Where a robot's harness arches out through the side of the turret, it needs a roof against drips and knocks. Please design that cover.

Datum: the upright plate that it is fixed to is y = 0. The cover stands on the negative side; x is forward, z up.
- The plate has M5 weld nuts at z = 578, x = -45 and 5.
- The plate's opening for the harness spans x = -82 to 24 and ends at z = 480. The bundle passes below that height and leaves downward, so the underside stays open.
- Keep x -75 to 15, y -42 to 0 free inside up to z = 540, for spare leads.
- The turret's cast wall rises at about x = 34 and shuts off the front. A round drum swells from it, centred on x = 150, z = 525. At y = -50 its radius is 127, so it comes to x = 23.
- When the arm leans back, its stop buffer sweeps across the cover's right side. It reaches in to y = -58.

The cover carries no load beyond a knock. It is fitted from the right, before the plate goes on the robot. IP54 surroundings, 1,000 a year.

One folded sheet does this: 2 mm DC01, laser cut, bent and powder coated.

The face stands 48 mm off the plate, from z = 476 to 561, so it begins just below the top of the opening. Its outside, at y = -50, clears the arm's stop buffer by 8 mm. Flanges close the top, the rear and a bevelled corner between them. The front edge needs none, as the turret's wall stands 3 mm away at the drum's widest and 13 mm at the bottom, and the underside is open for the bundle.

The rear and corner flanges stop 1 mm short of the plate. That way only the top's lip touches, and bending errors can't hold the cover off its seat.

The lip turns up from the top flange and lies flat on the plate, 80 mm wide. Its two 5.5 mm holes sit above the roof, where a straight key reaches the screws.

The flanges aren't joined at the corners. The gaps there let the bends form, but they are about 5 mm wide, and left open both would let drips in: the upper one faces the sky, and water off the bevel's lower edge would fall inside the rear flange. So both are filled with polyurethane sealant after coating, over a strip of tape on the inside. Water that runs down the plate would also get in, through the 1 mm slot behind the corner flange. Once the cover is screwed on, and before the plate goes on the robot, a bead of the same sealant closes that slot, from the lip's end to the rear flange. Whoever takes the cover off later has to cut this bead, and lay a new one afterwards.

The model, in CadQuery:

```python
"""Cable box."""

import math
import cadquery as cq

CLEARANCE = {5: 5.5}
THICKNESS = 2
INNER, OUTER = THICKNESS, 2 * THICKNESS  # radii of the bends
TIP = 3
C45 = math.cos(math.radians(45))


def flap(at, toward, width, length):
    """A flange on the plate's edge through at (x, z), facing toward, with its bend."""
    angle = math.radians(toward)
    outward = cq.Vector(math.cos(angle), 0, math.sin(angle))
    along = cq.Vector(-math.sin(angle), 0, math.cos(angle))
    return (
        cq.Workplane(cq.Plane((at[0], -50, at[1]), outward, along))
        .workplane(offset=-width / 2)
        .moveTo(0, 0)
        .threePointArc((OUTER * C45, OUTER - OUTER * C45), (OUTER, OUTER))
        .lineTo(OUTER, OUTER + length)
        .lineTo(INNER, OUTER + length)
        .lineTo(INNER, OUTER)
        .threePointArc((INNER * C45, OUTER - INNER * C45), (0, THICKNESS))
        .close()
        .extrude(width)
        .faces(">Y")
        .edges(cq.selectors.ParallelDirSelector(outward))
        .fillet(TIP)
    )


plate = (
    cq.Workplane("XZ", origin=(0, -48, 0))
    .polyline([(-84, 476), (20, 476), (20, 561), (-62, 561), (-84, 539)])
    .close()
    .extrude(THICKNESS)
    .edges("|Y")
    .edges(">X and <Z")
    .fillet(3)
)

# The top flange bends back up to the face that the screws hold.
top = (
    cq.Workplane("YZ", origin=(-60, 0, 0))
    .moveTo(-50, 561)
    .threePointArc((-46 - OUTER * C45, 561 + OUTER * C45), (-46, 565))
    .lineTo(-4, 565)
    .threePointArc((-4 + INNER * C45, 567 - INNER * C45), (-2, 567))
    .lineTo(-2, 585)
    .lineTo(0, 585)
    .lineTo(0, 567)
    .threePointArc((-4 + OUTER * C45, 567 - OUTER * C45), (-4, 563))
    .lineTo(-46, 563)
    .threePointArc((-46 - INNER * C45, 561 + INNER * C45), (-48, 561))
    .close()
    .extrude(80)
    .faces(">Z")
    .edges("|Y")
    .fillet(TIP)
)

# Sealant, which isn't drawn, fills the gaps at both ends of the corner flange, and closes the slot between that flange and the plate.
box = (
    plate.union(top)
    .union(flap((-84, 506.5), 180, 61, 45))
    .union(flap((-73, 550), 135, 28, 45))
)

screw_holes = (
    cq.Workplane("XZ", origin=(0, 1, 0))
    .pushPoints([(-45, 578), (5, 578)])
    .circle(CLEARANCE[5] / 2)
    .extrude(THICKNESS + 2)
)

result = box.cut(screw_holes)
```
